In a pipetting robot, this part joins a horizontal arm to a carriage hidden behind a 4 mm wall panel. Datum: the panel's front face on the arm's centre line, x right, z up. The carriage's face is 16.5 behind, with M4 holes at x = ±6.5, z = 1 and -40, and 3 mm dowels at (0, 7.5) and (0, -40). The panel's slots leave z = -7 to 20 and -49 to -34. The arm's beam, 12 x 88, begins 13 in front at x = 11.5 to 23.5, its end forked round the motor and open from z = -22.5 to 27.5, with M5 threads at (17.3, ±37.5) and dowels at (19, 30.5) and (19, -29). A motor bracket (M3 at x = -8.5, z = ±9) and a cover's 3 mm locating pin (-8.5, -27.5) share the front. The cover is 37 x 92 inside, from x = -13.5 to 23.5. Three ribbons, 6.5 wide, also pass through the upper slot. Tips push up with 120 N, 232 in front and 60 to the left. 300 a year.

The push gives 120 x 0.2485 = 30 N m at the carriage. The screw rows are 41 apart, so the lower pair is pulled with about 730 N, 365 N a screw, which M4 takes easily.

I mill plate and lugs from one block of 6061; separate lugs would add a joint right where the moment is largest. The plate is 10 thick and 88 high and stands 2 clear of the cover's top and bottom. Two lugs, 22 wide, reach back through the slots: the upper 17 high, the lower 8, each at least 2 from its slot's edges.

The lug ends are cut in one set-up with their dowel holes, which set the arm's angle. A window of 23 x 15 above the upper lug passes the ribbons, and a thread in the lug's top holds their clip. The M5 heads are sunk 5.2 into the back, so nothing rubs on the wall.

The part in CadQuery (millimetres):

```python
"""Arm root. Closes the arm's rear end."""

import math
import cadquery as cq

PITCH = {3: 0.5, 4: 0.7, 5: 0.8, 6: 1.0}  # ISO metric coarse
CLEAR = {3: 3.4, 4: 4.5, 5: 5.5}
SINK_D = {3: 6, 4: 7.5, 5: 9}  # counterbores for ISO 4762 heads
DRILL_POINT = 140
TIGHT, SLIP = -0.02, 0.02  # reamed holes for dowels
DOWEL_SLOT = 1.5  # the second dowel of each pair lies in a slot, so that their pitch is free
LEAD_IN = 0.3
RAIL12 = dict(w=12, h=8, pitch=25, floor=3.5, top=13, gap=3, wide=27, long=34.7, steel=21.7, holes=(15, 20), deep=3.5)
SHEET = 1.5
RIBBON_W = 6.5
CLIP_T = 0.8
M5_SINK = 5.2
WALL_T = 50
PANEL_T = 4
RIM_T = 2
RIM_BACK = WALL_T - SHEET
PLATE_T = 10
PLATE_BACK = RIM_BACK - RIM_T
PLATE_Y = PLATE_BACK - PLATE_T
X_SEAT = 1
X_CARRIAGE_BACK = PLATE_Y + X_SEAT - RAIL12["top"]
X_CARRIAGE_T = 8
X_CARRIAGE_Y = X_CARRIAGE_BACK - X_CARRIAGE_T
ARM_RIGHT = 25
ARM_START = -3
FORK_AT = (-8.5, -27.5)
ROOT_Y, ROOT_X, INNER_H = (-13, ARM_START), (-12, 22.5), 88  # root and beam stand 2 clear of the cover's top and bottom
LUG_W, ROOT_LUGS = 22, ((-5, 12), (-INNER_H / 2, -36))
ROOT_SCREWS = [(x, z) for x in (-6.5, 6.5) for z in (1, -40)]
ROOT_DOWELS = [(0, 7.5), (0, -40)]
ROOT_WINDOW, ROOT_CLIP = (-3, 20, ROOT_LUGS[0][1], 27), (4, PANEL_T / 2)  # the clip holds the ribbons down on the upper lug, under the edge of the wall's slot
BEAM_T = 12
BEAM_BACK = ARM_RIGHT - SHEET
BEAM_X = BEAM_BACK - BEAM_T
BEAM_SCREWS = [(BEAM_X + 5.8, z) for z in (-37.5, 37.5)]
BEAM_DOWELS = [(BEAM_X + 7.5, z) for z in (30.5, -29)]
Y_BRACKET_SCREWS = [(-8.5, -9), (-8.5, 9)]
WAYS = {"+y": (0, 1, 0), "-y": (0, -1, 0), "+z": (0, 0, 1)}


def on(way, level, spots):
    """Places on the face that looks that way; a spot gives the two other coordinates."""
    k = "xyz".index(way[1])
    return [cq.Location(cq.Plane((*spot[:k], level, *spot[k:]), (1, 0, 0), WAYS[way])) for spot in spots]


def turned(*profile):
    """A solid of revolution about z through points (diameter, z)."""
    points = [(d / 2, z) for d, z in profile]
    return cq.Workplane("XZ").polyline(points).close().revolve(360, (0, 0, 0), (0, 1, 0))


def point(d):
    return d / 2 / math.tan(math.radians(DRILL_POINT / 2))


def tapped(d, deep):
    core, floor = d - PITCH[d], deep + 1.6 * PITCH[d]
    return turned((0, 0), (d, 0), (d, -deep), (core, -deep), (core, -floor), (0, -floor - point(core)))


def reamed(d, deep):
    core = round(d - 0.2, 1)
    return turned(
        (0, 0), (d + 2 * LEAD_IN, 0), (d, -LEAD_IN), (d, -deep),
        (core, -deep), (core, -deep - 0.6), (0, -deep - 0.6 - point(core)),
    )


def counterbored(d, sink, length):
    wide = SINK_D[d]
    return turned((0, 0), (wide, 0), (wide, -sink), (CLEAR[d], -sink), (CLEAR[d], -length), (0, -length))


def holes(tool, places):
    """The tool at each of the places, ready to be cut."""
    return cq.Workplane().newObject([tool.val().moved(place) for place in places])


def slab(u0, u1, v0, v1, radius, y, depth):
    """A rounded block between its edges in x and z, from y toward the front."""
    return (
        cq.Workplane("XZ", origin=((u0 + u1) / 2, y, (v0 + v1) / 2))
        .rect(u1 - u0, v1 - v0)
        .extrude(depth)
        .edges("|Y")
        .fillet(radius)
    )


ROOT_CLIP_SCREW = (ROOT_CLIP[0] - (RIBBON_W / 2 + CLIP_T + 3.5), ROOT_CLIP[1])

front, back = ROOT_Y
root = slab(*ROOT_X, -INNER_H / 2, INNER_H / 2, 1.5, back, back - front)
root = root.cut(slab(*ROOT_WINDOW, 4.2, back, back - front))
for low, high in ROOT_LUGS:
    root = root.union(slab(-LUG_W / 2, LUG_W / 2, low, high, 2.5, X_CARRIAGE_Y, X_CARRIAGE_Y - back))

# A reamed hole for the first dowel of the beam's pair, and a slot that points at it for the second.
first, second = BEAM_DOWELS
dowel_slot = (
    cq.Workplane("XZ", origin=(0, front, 0))
    .pushPoints([second])
    .slot2D(DOWEL_SLOT + 3 + SLIP, 3 + SLIP, 90)
    .extrude(-4.5)
)

root = (
    root.cut(holes(tapped(4, 9.5), on("+y", X_CARRIAGE_Y, ROOT_SCREWS)))
    .cut(holes(reamed(3 + TIGHT, 5), on("+y", X_CARRIAGE_Y, ROOT_DOWELS)))
    .cut(holes(counterbored(5, M5_SINK, back - front), on("+y", back, BEAM_SCREWS)))
    .cut(holes(reamed(3 + TIGHT, 5), on("-y", front, [FORK_AT])))
    .cut(holes(reamed(3 + SLIP, 4.5), on("-y", front, [first])))
    .cut(dowel_slot)
    .cut(holes(tapped(3, 5.5), on("-y", front, Y_BRACKET_SCREWS) + on("+z", ROOT_LUGS[0][1], [ROOT_CLIP_SCREW])))
)

result = root
```
